- Seals the underside of a pleated dust filter against a flat steel roof, so that no air passes round the filter.
- Filter: 280 × 200 mm, with a flat rim 15 mm wide. It should settle 7 mm above the roof.
- The roof has slots for the air within 250 × 170 mm, centred under the filter.
- Two springs press the filter down with 112 N each.
- The filter is shaken for cleaning at 3,000 rpm, must be free to move a little, and is changed by hand. The seal stays on the roof.
- Powder-coated steel below, dry dust, indoor temperatures.
- Yearly need: 1,500.

A seal that also lets the filter shake has to be soft, so I choose foam, with closed cells, as open ones would let air through at so light a squeeze. Hard rubber would need more force than two springs give and would pass the shaking into the roof.

The ring is 278 × 198 mm outside and 252 × 172 mm inside. It stays 1 mm inside the filter's edge and 1 mm clear of the air slots, and covers 13 mm of the 15 mm rim. Its area is about 11,400 mm², so 224 N press it with 20 kPa. The foam grade must give 30 percent at that pressure: 10 mm then becomes the 7 mm asked for, which also takes up an uneven roof.

A steel-rule die cuts the ring from sheet in one stroke, without joints in the corners where a strip seal would leak. Rounded corners, 22 mm outside, keep the foam from tearing. It is bonded to the roof and stays there when the filter is lifted out.

CAD program (build123d, mm):

```python
"""Filter seal. The filter's centre lies at x = 0, y = 700, its place in the sweeper; z runs up from the roof."""

import math
from build123d import *

CUT = Mode.SUBTRACT
PLAN = Plane.XY
FILTER_SIZE = (280, 200, 60)
FILTER_Y = 700
FILTER_RIM = 15
SEAL_T = 10


def outline(corners, inset=0.0):
    """A closed wire through corners (x, y, radius), moved inward by inset."""
    pts = [Vector(c[0], c[1]) for c in corners]
    hand = math.copysign(1, sum(a.cross(b).Z for a, b in zip(pts, pts[1:] + pts[:1])))
    stops = []
    for k, p in enumerate(pts):
        a, b = (p - pts[k - 1]).normalized(), (pts[(k + 1) % len(pts)] - p).normalized()
        bend = math.atan2(a.cross(b).Z, a.dot(b))
        p = p + Vector(-a.Y - b.Y, a.X + b.X) * (hand * inset / (1 + a.dot(b)))
        r = max(corners[k][2] - inset * hand * math.copysign(1, bend), 0.3) if len(corners[k]) > 2 and corners[k][2] else 0
        reach = r * math.tan(abs(bend) / 2)
        stops.append((p - a * reach, p + (b - a).normalized() * (r / math.cos(bend / 2) - r), p + b * reach) if r else (p,))
    edges = []
    for here, there in zip(stops, stops[1:] + stops[:1]):
        if len(here) == 3:
            edges.append(Edge.make_three_point_arc(*here))
        if (there[0] - here[-1]).length > 1e-5:
            edges.append(Edge.make_line(here[-1], there[0]))
    return Wire(edges)


def rect(x0, y0, x1, y1, r=0):
    return [(x0, y0, r), (x1, y0, r), (x1, y1, r), (x0, y1, r)]


def centred(x, y, w, h, r=0):
    return rect(x - w / 2, y - h / 2, x + w / 2, y + h / 2, r)


def region(corners, inset=0.0):
    face = Face(outline(corners, inset))
    return face if face.normal_at().Z > 0 else -face


def prism(plane, corners, low, high, inset=0.0):
    return Solid.extrude(plane.offset(low) * region(corners, inset), plane.z_dir * (high - low))


FILTER_WINDOW = centred(0, FILTER_Y, FILTER_SIZE[0] - 2 * FILTER_RIM, FILTER_SIZE[1] - 2 * FILTER_RIM, 8)
corners = FILTER_WINDOW
outer = 1 - FILTER_RIM
inner = -1

with BuildPart() as seal:
    add(prism(PLAN, corners, 0, SEAL_T, outer))
    add(prism(PLAN, corners, 0, SEAL_T, inner), mode=CUT)

result = seal.part
```
